Six rods of a delta robot carry this platform, which holds the bearing of a turning tool. Origin: the tool axis, in the plane of three level wrist shafts; z up.

- Wrist shafts: 68 mm from the tool axis, 120° apart. Each runs in two bearings, 22 mm outside and 6 wide, whose flanges lie on faces 79 mm apart.
- Rod forks sweep 26 mm round each shaft, from 41.5 mm either side of its middle.
- Tool bearing: 65 mm outside, 10 mm high, top at z −4.25. A cap holds it from below with six M3 screws on an 80 mm circle.
- Above, a 60 mm yoke turns with its underside at z 3; its 46.5 mm neck passes down to the bearing.
- Gripper hose and swivel stay: three M4 threads on top, on a 94 mm circle.
- Loads: 1.1 kN a rod, 240 N down at the tool, 19 Nm of tilt.
- Each gram is accelerated at 3 g. 100 a year.

Three wrist axes and one tool axis have to agree, so one piece carries them all. I mill it from 35 mm plate of 7075.

The deck is 16 mm thick, from z −14 to 2, which stays 1 mm under the turning yoke. The tool bearing's seat is bored from below, 9.75 mm deep. The ring stands out by 0.25 mm, so the cap clamps it. Above the seat a lip 6.25 mm thick stays, open to 58 mm for the yoke's neck.

Each wrist has two lugs, 15.5 mm wide with a 48 mm gap between them, and both are bored in one pass to 21.99 mm for a light press. A lug is 28 mm across, so 3 mm of metal surrounds the bearing. Open gaps between the lugs and a deck cut back between the wrists save weight and keep clear of the forks.

CAD program (CadQuery, mm):

```python
"""Platform."""

import math
import cadquery as cq


def polar(r, angle):
    return (r * math.cos(math.radians(angle)), r * math.sin(math.radians(angle)))


def circle_of(d, count, first=0):
    return [polar(d / 2, first + 360 * k / count) for k in range(count)]


def each_leg(points, legs=(0, 1, 2)):
    """Points given for the first leg, repeated at the others."""
    return [polar(math.hypot(x, y), math.degrees(math.atan2(y, x)) + 120 * k) for k in legs for x, y in points]


def top(z):
    return cq.Workplane("XY", origin=(0, 0, z))


def under(z):
    return cq.Workplane(cq.Plane(origin=(0, 0, z), xDir=(1, 0, 0), normal=(0, 0, -1)))


PITCH = {3: 0.5, 4: 0.7}
PLATFORM_R = 68
JOINT_WIDTH = 79
JOINT_RING = 22
JOINT_SEAT = JOINT_RING - 0.01                       # M7
DECK_R, DECK_WAIST, DECK_TOP, LUG_R, LUG_GAP, LUG_CHAMFER = 55, 43, 2, 14, 48, 6
TOOL_SEAT = 65
TOOL_BEARING = 10
TOOL_LIP = 58
CAP_SCREWS = circle_of(80, 6, 30)
NIP = 0.25                   # cap and yoke stop short of their faces, so that their screws clamp the bearing rings
LEAD = 0.4                   # chamfer at the mouth


def holes(face, at, d, depth, tap=False):
    """Like holes in one face, with their lead-ins; tapped ones end in 140 degree drill points."""
    r = d / 2
    floor = [(0, -depth)]
    if tap:
        pilot, reach = round(d - PITCH[d], 1), depth + 3 * PITCH[d]
        floor = [(pilot / 2, -depth), (pilot / 2, -reach), (0, -reach - pilot / 2 * math.tan(math.radians(20)))]
    hole = (
        cq.Workplane("XZ")
        .polyline([(0, 0), (r + LEAD, 0), (r, -LEAD), (r, -depth), *floor])
        .close()
        .revolve(360, (0, 0, 0), (0, 1, 0))
        .val()
    )
    return face.pushPoints(at).eachpoint(lambda loc: hole.moved(loc), True)


def lug(y):
    return (
        cq.Workplane("XZ", origin=(0, y, 0))
        .moveTo(PLATFORM_R - LUG_R, -LUG_R)
        .lineTo(PLATFORM_R, -LUG_R)
        .threePointArc((PLATFORM_R + LUG_R, 0), (PLATFORM_R, LUG_R))
        .lineTo(PLATFORM_R - LUG_R + LUG_CHAMFER, LUG_R)
        .lineTo(PLATFORM_R - LUG_R, LUG_R - LUG_CHAMFER)
        .close()
        .extrude((JOINT_WIDTH - LUG_GAP) / 2)
    )


wide, gap = JOINT_WIDTH / 2, LUG_GAP / 2
platform = (
    top(-LUG_R)
    .polyline(each_leg([(DECK_WAIST, -wide), (PLATFORM_R, -wide), (PLATFORM_R, -gap), (DECK_R, -gap),
                        (DECK_R, gap), (PLATFORM_R, gap), (PLATFORM_R, wide), (DECK_WAIST, wide)]))
    .close()
    .extrude(LUG_R + DECK_TOP)
    .edges("|Z")
    .filter(lambda e: math.hypot(e.Center().x, e.Center().y) < PLATFORM_R)
    .fillet(6.5)
)

for angle in (0, 120, 240):
    for y in (wide, -gap):
        platform = platform.union(lug(y).rotate((0, 0, 0), (0, 0, 1), angle))

platform = platform.cut(top(-LUG_R).circle(TOOL_LIP / 2).extrude(LUG_R + DECK_TOP))

# bearing seat
platform = platform.cut(holes(under(-LUG_R), [(0, 0)], TOOL_SEAT, TOOL_BEARING - NIP))

# cap screws
platform = platform.cut(holes(under(-LUG_R), CAP_SCREWS, 3, 9, tap=True))

# anchor threads, for a gripper's hose clip and the stay of its rotary union
platform = platform.cut(holes(top(DECK_TOP), circle_of(94, 3, 60), 4, 9, tap=True))

# bearing seats of the joints
joint_seat = holes(cq.Workplane("XZ", origin=(0, -wide, 0)), [(PLATFORM_R, 0)], JOINT_SEAT, JOINT_WIDTH)
for angle in (0, 120, 240):
    platform = platform.cut(joint_seat.rotate((0, 0, 0), (0, 0, 1), angle))

result = platform
```
